The plastic cover of a show robot is held by four screws in plain view. I need the piece between each screw and the cover: it must look neat, clamp gently and never crush the plastic, however hard the screw is tightened.

Datum is the cover's top face. The ABS is 2 mm thick there, with a 12 mm hole. Under it lies a rubber pad, 20 mm across and 10 mm thick, with a 10.5 mm hole, on a metal post with an M6 thread. The post's height will be set to suit your piece. The pad should end up squeezed by 15 to 20 %, which gives about 90 N.

The screw is a countersunk M6 x 25 and may not stand proud. The posts stand at the corners of a 384 x 334 mm rectangle, and the cover warms and cools by 30 K. Forty a year.

The screw must tighten against metal while the rubber alone presses on the plastic. So the collar has a sleeve that passes through cover and pad and seats on the post. Its length sets the squeeze: 2 mm of wall plus 10 mm of pad less 1.8 mm gives 10.2 mm, or 18 %. Tightening the screw further changes nothing. The pad's own thickness does count: rubber sheet can be 0.8 mm off, which gives 11 to 24 %. So measure the sheet before the pads are cut, and use only what is 9.7 to 10.2 mm thick; that keeps the squeeze within 15 to 20 %.

Visitors see and touch it, so I turn it from 303 stainless bar, which machines well and stays bright without a coating.

The flange is 21 mm across and 3 mm thick, and covers the hole's edge by 4.5 mm all round. A 13.6 mm countersink takes the screw's head just below the surface.

The sleeve is 10 mm across in a 12 mm hole. Over the 509 mm diagonal and 30 K, ABS moves about 1.2 mm, and the 1 mm of play at each of the two posts takes that up. The 6.6 mm bore clears the screw.

CAD program (build123d, mm):

```python
"""Shell collar. The sleeve seats on the post, and the pad presses the cover up against the flange."""

from build123d import *

CLEAR = {3: 3.4, 4: 4.5, 5: 5.5, 6: 6.6}  # ISO 273 clearance holes
COLLAR_D, COLLAR_T = 21, 3
COLLAR_SLEEVE_D = 10
COLLAR_SINK = 13.6  # for ISO 10642 M6
SEAT_T = 2
PAD_T = 10
PAD_SQUEEZE = 1.8
COLLAR_SLEEVE_L = SEAT_T + PAD_T - PAD_SQUEEZE


def revolved(points):
    """A turned body from its (radius, z) outline."""
    with BuildPart() as body:
        with BuildSketch(Plane.XZ):
            with BuildLine():
                Polyline(*points, close=True)
            make_face()
        revolve(axis=Axis.Z)
    return body.part


hole, edge = CLEAR[6] / 2, 0.5
with BuildPart() as collar:
    add(revolved([(hole, -COLLAR_SLEEVE_L), (COLLAR_SLEEVE_D / 2 - edge / 2, -COLLAR_SLEEVE_L), (COLLAR_SLEEVE_D / 2, edge / 2 - COLLAR_SLEEVE_L),
                  (COLLAR_SLEEVE_D / 2, 0), (COLLAR_D / 2, 0), (COLLAR_D / 2, COLLAR_T - edge), (COLLAR_D / 2 - edge, COLLAR_T),
                  (COLLAR_SINK / 2, COLLAR_T), (hole, COLLAR_T - COLLAR_SINK / 2 + hole)]))

result = collar.part
```
